- Anchors the towing eye of a duct robot inside the hull's rear wall. A dead robot is dragged out by this eye.
- Datum: the inner face of the wall, which is 1.5 mm stainless sheet with a 9 mm hole.
- The eye bolt is M8. Its shank reaches 11.5 mm past the datum.
- Two steel ribs, 3 mm thick, meet the anchor on opposite sides and run to the hull's side walls. They reach 18 mm in from the datum.
- Pull: 700 N, straight out along the bolt.
- Water stands on the outside, and none may pass along the thread into the hull.
- 200 a year.

A nut behind the wall would leave a path for water along the thread, and 1.5 mm sheet alone would yield round the bolt at 700 N. A solid boss with a blind thread solves the first, and gives the ribs something to hold for the second.

It is turned from 304, which welds to the stainless wall and ribs. The diameter of 16 mm leaves 4 mm of wall round the M8 thread; 700 N on that ring of 151 mm² is under 5 MPa.

The length follows from the bolt. The shank needs 11.5 mm, the full thread runs 14 and the tapping drill 17.75, so a boss 22 mm long keeps over 4 mm of solid metal at the closed end. It also covers the ribs' 18 mm. The thread is cut after welding, so heat cannot distort it. Both ends have a 0.5 mm chamfer.

The model, in build123d:

```python
"""Tow boss."""

from math import dist
from build123d import *

CORE = {3: 2.5, 4: 3.3, 5: 4.2, 8: 6.8}  # tapping drills
EDGE = 0.5  # lead-in chamfers
TOW_BOSS_D, TOW_BOSS_L, TOW_TAP = 16, 22, 14


def toward(a, b, length):
    return tuple(p + (q - p) * length / dist(a[:2], b[:2]) for p, q in zip(a[:2], b[:2]))


def chamfered(corners):
    """The corners (r, z) of a turned section; a third number breaks that corner."""
    points = []
    for k, corner in enumerate(corners):
        beside = corners[k - 1], corners[(k + 1) % len(corners)]
        points += [toward(corner, other, corner[2]) for other in beside] if len(corner) > 2 else [corner]
    return points


def outline(corners, plane=Plane.XY):
    """A polygon; a third number rounds that corner."""
    with BuildSketch(plane) as sketch:
        with BuildLine():
            Polyline([c[:2] for c in corners], close=True)
        make_face()
        for x, y, r in (c for c in corners if len(c) > 2):
            fillet(sketch.vertices().sort_by_distance((x, y, 0))[0], r)
    return sketch.sketch


def section(corners):
    return outline(chamfered(corners), Plane.XZ)


pillar = lambda d, length: [(0, 0), (d / 2, 0, EDGE), (d / 2, length, EDGE), (0, length)]
TOW_BOSS_SECTION = pillar(TOW_BOSS_D, TOW_BOSS_L)
corners = TOW_BOSS_SECTION
d = 8
depth = TOW_TAP
ends = [0]
drilled = 3.75

with BuildPart() as piece:
    revolve(section(corners), Axis.Z)
    with Locations(*[(0, 0, z) for z in ends]):
        Hole(d / 2, depth)
        Hole(CORE[d] / 2, depth + drilled)

result = piece.part
```
